- Keeps a strapped battery, 75 × 30 mm, from sliding on a quadcopter's flat top plate, and off the screw heads.
- Datum: body centre, x to the nose. The plate is 32 mm wide; behind x = -27 it tapers to 30.8 mm at x = -53.2 and 30 mm at x = -57.5.
- Screw heads, 5.7 mm across and 1.65 mm high, at (-63.5, ±11) and (-22.3, ±13.7). They must stay reachable.
- Plate openings to keep clear, by corners:
  - (-36, 0), (-29.6, ±6.4), (-12.6, ±1.4);
  - each side, (-52.8, 6.6), (-48.6, 2.7), (-39.3, 2.7), (-35.8, 6.3), (-39.3, 9.6), (-49.8, 9.6);
  - in all four quarters, (3.6, 8.2), (5, 3), (9, 3), (15.9, 7.3), (13.8, 10.3), (5.4, 10.3);
  - a front opening that widens from (12.6, ±1.4) to (24.3, ±6.2).
- A tail notch in the plate starts at x = -58.8 and widens to y = ±6.6 at x = -64.5.
- Up to 15 N presses on it; damp, outdoors.
- 300 a year, as light as possible.

Grip and a little height are all that is needed, so this is a flat piece of EPDM rubber with an adhesive back. One stroke of a steel-rule die cuts the outline and every window, and such a die is simple enough for 300 a year.

It is 2 mm thick. The screw heads stand 1.65 mm high, so the battery rides 0.35 mm above them. The pad is cut away round the heads, with about 1 mm to spare at the middle pair, and the screws come out with the pad still stuck down.

At 83.4 × 30.4 mm it supports the whole battery with some room to shift it for balance. The windows repeat the plate's openings, since rubber over a hole would add mass and have nothing to stick to. The front end follows the edges of the front opening for the same reason, and the rear end is notched round the plate's tail notch.

The part in FreeCAD (millimetres):

```python
"""Battery pad. Self-adhesive rubber of 50 Shore A, cut away round the top plate's screws."""

import math

import FreeCAD as App
import Part
from FreeCAD import Vector

PAD_T = 2
TOP_REAR_WINDOW = [(-52.8, 6.6, 1.5), (-48.6, 2.7, 1.5), (-39.3, 2.7, 1.5), (-35.8, 6.3, 1.5), (-39.3, 9.6, 1.5), (-49.8, 9.6, 1.5)]
TOP_REAR_KITE_HALF = [(-36, 0, 1.5), (-29.6, 6.4, 2), (-12.6, 1.4, 1.5)]
TOP_MIDDLE_WINDOW = [(3.6, 8.2, 1.5), (5, 3, 1.5), (9, 3, 2), (15.9, 7.3, 1.5), (13.8, 10.3, 1.5), (5.4, 10.3, 1.5)]
PAD_HALF = [
    (-56.5, 0, 4), (-62.4, 4.9, 1), (-59.6, 8.4, 3), (-58.4, 15.2, 4), (-27, 15.2, 1), (-26.3, 9.8, 3.5),
    (-18.3, 9.8, 3.5), (-17.6, 15.2, 1), (21.4, 15.2, 1.5),
    (21.4, 5, 1), (12.6, 1.4, 1.5),  # the front end follows the top plate's front opening
]


def across(points):
    """The same points on the other side of the X axis."""
    return [(x, -y, *rest) for x, y, *rest in points]


def behind(points):
    """The same points on the other side of the Y axis."""
    return [(-x, y, *rest) for x, y, *rest in points]


def whole(half):
    """A closed run of corners from its half."""
    return half + [c for c in reversed(across(half)) if c[1]]


def profile(corners):
    """A face through corners, each rounded by its own radius."""
    arcs = []
    for i, (x, y, radius) in enumerate(corners):
        corner = Vector(x, y, 0)
        to_last = (Vector(*corners[i - 1][:2], 0) - corner).normalize()
        to_next = (Vector(*corners[(i + 1) % len(corners)][:2], 0) - corner).normalize()
        half_angle = to_last.getAngle(to_next) / 2
        setback = radius / math.tan(half_angle)
        inward = (to_last + to_next).normalize()
        arcs.append((
            corner + to_last * setback,
            corner + inward * (radius / math.sin(half_angle) - radius),
            corner + to_next * setback,
        ))
    edges = []
    for arc, following in zip(arcs, arcs[1:] + arcs[:1]):
        edges.append(Part.Arc(*arc).toShape())
        edges.append(Part.LineSegment(arc[2], following[0]).toShape())
    return Part.Face(Part.Wire(edges))


PAD_WINDOWS = [
    whole(TOP_REAR_KITE_HALF),
    *[w for side in (TOP_REAR_WINDOW, behind(TOP_MIDDLE_WINDOW), TOP_MIDDLE_WINDOW) for w in (side, across(side))],
]

pad = profile(whole(PAD_HALF)).extrude(Vector(0, 0, PAD_T))
for window in PAD_WINDOWS:
    pad = pad.cut(profile(window).extrude(Vector(0, 0, PAD_T)))

result = pad
Part.show(result)
```
